- Lower pivot of a tilting camera capsule. It passes the capsule's wires, a bundle 3.5 mm thick, and ends its travel.
- Distances run outward along the pivot from the camera's axis.
- Capsule: 9 mm hole through a wall from 18 to 25.5. The trunnion turns with it.
- Fixed cheek: a 10.2 mm hole from 26 to 28.3, where water must be kept out; then a ball bearing 10 x 19 x 5 mm, from 28.5 to 33.5.
- Two fixed 3 mm pins stand from 33.5 to 37.5, on a 13 mm radius, 23.2° to either side of straight back. The capsule must stop 138° each way from straight ahead.
- A magnet ring for the angle sensor, bore 12 and 2.5 wide, turns with the trunnion, between 35.8 and 38.3.
- Torque at the stop: 0.9 N m. 10 m of sewage outside.
- 50 a year.

Wires, seal, bearing and stop all share one axis, so I make one hollow turned piece, 19.8 mm long, in 316 stainless because it meets water in the gap between capsule and cheek, up to its O-ring.

A 9.03 mm end is pressed into the capsule. Then comes a 10.01 mm journal for the bearing, with a groove for a 1 mm O-ring at 27.1, inside the cheek's narrow hole. A 12 mm head rests on the bearing's inner ring and takes the magnet ring.

The wires pass through a 5 mm bore. Its outer mouth is flared by 2 mm, since the bundle bends and twists there.

The stop is a 2 mm thick lug, milled from a collar and pointing forward. The pins lie 156.8° from straight ahead, so the lug must touch 18.8° before its middle arrives. A lug that tapers from a 7 mm radius at the axis to 2.5 mm at 12 mm out does that.

The groove is the weakest section, 8.5 mm outside and 5 inside: 900 / 106 = 8.5 N/mm² in torsion.

The part in build123d (millimetres):

```python
"""Wire trunnion. Its lug points forward, and stops the pan before the leads wind up."""

import math
from build123d import *

TIGHT = 0.03  # a pressed end is this much over its hole
SNUG = 0.01  # k5 and m6: a bearing's inner ring or a hardened dowel is this much tight; H7: an outer ring slides with as much
LEAD = 0.5  # lead-in chamfer
GROOVE = {1: (1.4, 0.75), 1.5: (2, 1.15), 2: (2.7, 1.55)}  # O-ring cord: width and depth of its groove
B6800 = (10, 19, 5)
SLOT_Y = 26
CHEEK_FLOOR = 33.5
PAN_LUG = (7, 2.5, 12)
PAN_LUG_T = 2
CAPSULE_Y = 25.5
CAVITY = (32, 36, 6.5)
TRUNNION_D = 9
Z = Vector(0, 0, 1)


def section(*points):
    """Half section of a round piece through (r, z) points, to revolve about z."""
    return Face(Wire.make_polygon([(r, 0, z) for r, z in points]))


def cut_round(*points):
    """Cuts the round hollow with this (r, depth) wall at each place."""
    add(Solid.revolve(section((0, -points[0][1]), *[(r, -d) for r, d in points], *([(0, -points[-1][1])] if points[-1][0] else [])), 360, Axis.Z), mode=Mode.SUBTRACT)


def seat(*steps, lead=LEAD):
    """A bore with a lead-in; steps are (diameter, depth from the face), and a third size gives a further step its own lead-in."""
    wall, top = [], 0
    for d, depth, *edge in (steps[0] + (lead,), *steps[1:]):
        wall += [*[(d / 2 + c, top) for c in edge], (d / 2, top + sum(edge)), (d / 2, depth)]
        top = depth
    cut_round(*wall)


def ring_groove(r, z, cord):
    """(r, z) points, z rising, of an O-ring's groove in a shaft of radius r."""
    wide, deep = GROOVE[cord]
    return [(r, z - wide / 2), (r - deep, z - wide / 2), (r - deep, z + wide / 2), (r, z + wide / 2)]


def tapered(r0, r1, length):
    """Outline round two circles, at the origin and length along x."""
    s = (r1 - r0) / length
    c = math.sqrt(1 - s * s)
    a, b, a2, b2 = (-r0 * s, r0 * c), (length - r1 * s, r1 * c), (-r0 * s, -r0 * c), (length - r1 * s, -r1 * c)
    return Face(Wire([Edge.make_line(a2, b2), Edge.make_three_point_arc(b2, (length + r1, 0), b), Edge.make_line(b, a), Edge.make_three_point_arc(a, (-r0, 0), a2)]))


TRUNNION_SEAL_Y = SLOT_Y + 1.1
PAN_GEAR_Y = CHEEK_FLOOR + 0.3


def trunnion(head):
    """(r, z) points of a trunnion from its pressed end up to its head; z is the distance from the camera's axis."""
    r, end = (B6800[0] + SNUG) / 2, (TRUNNION_D + TIGHT) / 2
    return [(end - 0.3, CAVITY[1] / 2 + 0.5), (end, CAVITY[1] / 2 + 0.8), (end, CAPSULE_Y), (r, CAPSULE_Y), *ring_groove(r, TRUNNION_SEAL_Y, 1), (r, CHEEK_FLOOR), (head, CHEEK_FLOOR)]


WIRE_TRUNNION_END = PAN_GEAR_Y + PAN_LUG_T + 2.5

with BuildPart() as shaft:
    extrude(Pos(0, 0, PAN_GEAR_Y) * Rot(0, 0, 180) * tapered(*PAN_LUG), PAN_LUG_T, dir=Z)
    revolve(section((0, CAVITY[1] / 2 + 0.5), *trunnion(6), (6, WIRE_TRUNNION_END), (0, WIRE_TRUNNION_END)), Axis.Z)
    with Locations((0, 0, WIRE_TRUNNION_END)):
        seat((5, WIRE_TRUNNION_END), lead=2)

result = shaft.part
```
